We need 3,000 of these a year. The part locks a rocking vise body by pressing its curved rail into a seat. Datum: the bolt axis on the turret's flat pad, z = 0, with y toward the rail.

- Pad: flat at z = 0, reaching back to the turret's rim, which has radius 80 about the point y = 61.
- Rail: from y = 12 to 22, its upper face hollow with radius 88 about an axis along y, lowest at z = 0. There is 12 mm of free height over it, and a wall at y = 23.
- Bolt: M10 × 25 with a 16 mm hexagon head, tightened to 35 N m, about 17.5 kN. It needs 1.5 diameters of thread in the iron below.
- A 4 mm pin stands 3.5 mm out of the pad at y = -11 to keep the part from turning.

It is slackened and tightened many times a day, in coolant.

The bolt should load pad and rail alike, so I build a small bridge: a heel about 6 mm wide at the back, a toe about 6 mm wide on the rail, and air between. Their middles lie about 16 mm from the bolt, so each takes about half, 8.9 kN on the toe.

The weak section is at the bolt hole. It is 7 mm thick and about 21 mm wide beside the 11 mm hole. With the load spread under the bolt head, the moment is about 104 N m, and 104,000 / 171 = 610 MPa. That calls for 42CrMo4 hardened to 40 HRC, with a yield near 1,100 MPa.

Forging gives the arch and the tapering ends with little to cut; the feet are then milled. The toe is curved to the rail's 88 mm radius, so it bears over its 32 mm length. The crown is 9 mm high, which leaves the bolt 16 mm of thread. A 4.5 mm blind hole drops over the pin.

The part in CadQuery (millimetres):

```python
"""Clamp plate."""

import math

import cadquery as cq

FORGE_STOCK = 1
FORGE_DRAFT = 5
BOLT_CLEAR = 11
CHEEK_R = 80
RAIL_IN_R = 88
CLAMP_Y, CLAMP_W, TOE_Y, TOE_W, HEEL_W = 61, 32, 18.5, 5, 5
ARCH_H, CROWN_H, EDGE_H, CROWN_W = 2, 9, 4, 12
DOWEL_Y = 72
DOWEL_D = 4
DOWEL_OUT = 3.5


def clamp_arch(sole):
    """All that lies under the clamp plate, whose feet stand at that level."""
    start, end = CLAMP_Y - CHEEK_R + HEEL_W, TOE_Y - TOE_W
    return (
        cq.Workplane("YZ")
        .moveTo(start - 2, sole)
        .threePointArc(((start + end) / 2, ARCH_H), (end + 2, sole))
        .lineTo(CLAMP_Y, sole)
        .lineTo(CLAMP_Y, -CLAMP_W)
        .lineTo(-CLAMP_Y, -CLAMP_W)
        .lineTo(-CLAMP_Y, sole)
        .close()
        .extrude(CLAMP_Y, both=True)
    )


def clamp_forging():
    """Heel toward -y on the turret's pad, toe toward +y on the rail."""
    heel, crown = CLAMP_Y - CHEEK_R, CROWN_W / 2
    plan = (
        cq.Sketch()
        .push([(0, TOE_Y - CLAMP_Y / 2)])
        .rect(CLAMP_W + 1, CLAMP_Y)
        .reset()
        .push([(0, CLAMP_Y)])  # the heel follows the turret's rim
        .circle(CHEEK_R, mode="i")
        .reset()
        .vertices()
        .fillet(2)
    )

    # the heel's arc leaves the crown level
    run, drop = -crown - heel, CROWN_H - EDGE_H
    radius = (run**2 + drop**2) / (2 * drop)
    half = math.atan2(drop, run)
    heel_mid = (
        -crown - radius * math.sin(half),
        CROWN_H - radius * (1 - math.cos(half)),
    )
    side = (
        cq.Workplane("YZ")
        .moveTo(-crown, CROWN_H)
        .lineTo(crown, CROWN_H)
        .tangentArcPoint((TOE_Y, EDGE_H), relative=False)
        .lineTo(TOE_Y + 1, -CROWN_H)
        .lineTo(heel - 1, -CROWN_H)
        .lineTo(heel, EDGE_H)
        .threePointArc(heel_mid, (-crown, CROWN_H))
        .close()
        .extrude(CLAMP_W, both=True)
    )
    return (
        cq.Workplane("XY", origin=(0, 0, -FORGE_STOCK))
        .placeSketch(plan)
        .extrude(2 * CROWN_H, taper=FORGE_DRAFT)
        .intersect(side)
        .cut(clamp_arch(-FORGE_STOCK))
    )


# the toe has the rail's curve
rail = (
    cq.Workplane("XZ")
    .rect(CLAMP_W + 2, 2 * CROWN_H)
    .extrude(-TOE_Y)
    .cut(cq.Workplane("XZ").center(0, RAIL_IN_R).circle(RAIL_IN_R).extrude(-TOE_Y))
)
bolt_hole = cq.Workplane("XY").circle(BOLT_CLEAR / 2).extrude(2 * CROWN_H, both=True)
dowel_hole = (
    cq.Workplane("XY")
    .center(0, CLAMP_Y - DOWEL_Y)
    .circle(DOWEL_D / 2 + 0.25)
    .extrude(DOWEL_OUT + 0.5)
)

# the stock below the sole is machined off
above = cq.Workplane("XY").box(
    2 * CLAMP_W, 2 * CLAMP_Y, 2 * CROWN_H, centered=(True, True, False)
)
clamp = clamp_forging().intersect(above).cut(rail).cut(bolt_hole).cut(dowel_hole)

result = clamp
```
